In a gas stove's igniter, this part turns with the knob's stem, draws a spring-loaded hammer back about 5 mm and lets it go; on the return it must fold out of the way. With the origin on the axis of the 8 mm stem and x pointing at the hammer, the part swings on a 3 mm pin at x = 6.3, y = -5.5 mm, in an axial space of 2.2 mm. The stem turns toward +y. A small spring comes out of the stem along x and pushes the part with about 1 N at x = 8 mm. The hammer slides square to x, and its 10 mm round collar comes within 12.5 mm of the stem's axis. The hammer pulls back with up to 12 N. The edge that strikes and slips must last 10,000 lightings.

One flat lever does both jobs, because it is blocked one way and free the other. Its nose reaches 14.8 mm from the stem's axis, 2.3 mm past the collar's nearest point, so it catches the collar and slips off as the turn carries it away.

While it pulls, the hammer's force turns the lever about its pin until a flat on the tail, 4 mm from the axis, bears on the stem. The stem then takes the load, about 8 N, and no separate stop is needed. On the way back the force reverses, the tail leaves the stem, and only the 1 N spring resists folding. An edge at x = 8 mm takes that spring.

The pawl is blanked from 2 mm DC01 steel with a 3.2 mm hole. The nose is rounded to 1 mm, and the piece is case hardened against wear at the slipping edge, then zinc plated.

CAD program (CadQuery, mm):

```python
"""Pawl. Its tail bears on the stem while its nose draws the hammer back."""

import cadquery as cq

PLAY = 0.2
PAWL = [(15.7, 0.8, 1), (8, 1.8, 0.8), (8, -1.4), (5.2, -1.4, 2), (2.2, -4, 1), (-1.5, -4, 1), (-1.5, -6.6, 1), (7.5, -9.6, 3.7)]
PAWL_T = 2
PAWL_PIVOT = (6.3, -5.5)
PAWL_RIVET = (3, 2.3)


def rounded(corners, thickness):
    """A plate from an outline."""
    plate = cq.Workplane("XY").polyline([c[:2] for c in corners]).close().extrude(thickness)
    for x, y, radius in (c for c in corners if len(c) == 3):
        plate = plate.edges(cq.selectors.NearestToPointSelector((x, y, thickness / 2))).fillet(radius)
    return plate


pawl = (
    rounded(PAWL, PAWL_T)
    .faces(">Z")
    .workplane(origin=(*PAWL_PIVOT, PAWL_T))
    .hole(PAWL_RIVET[0] + PLAY)
)

result = pawl
```
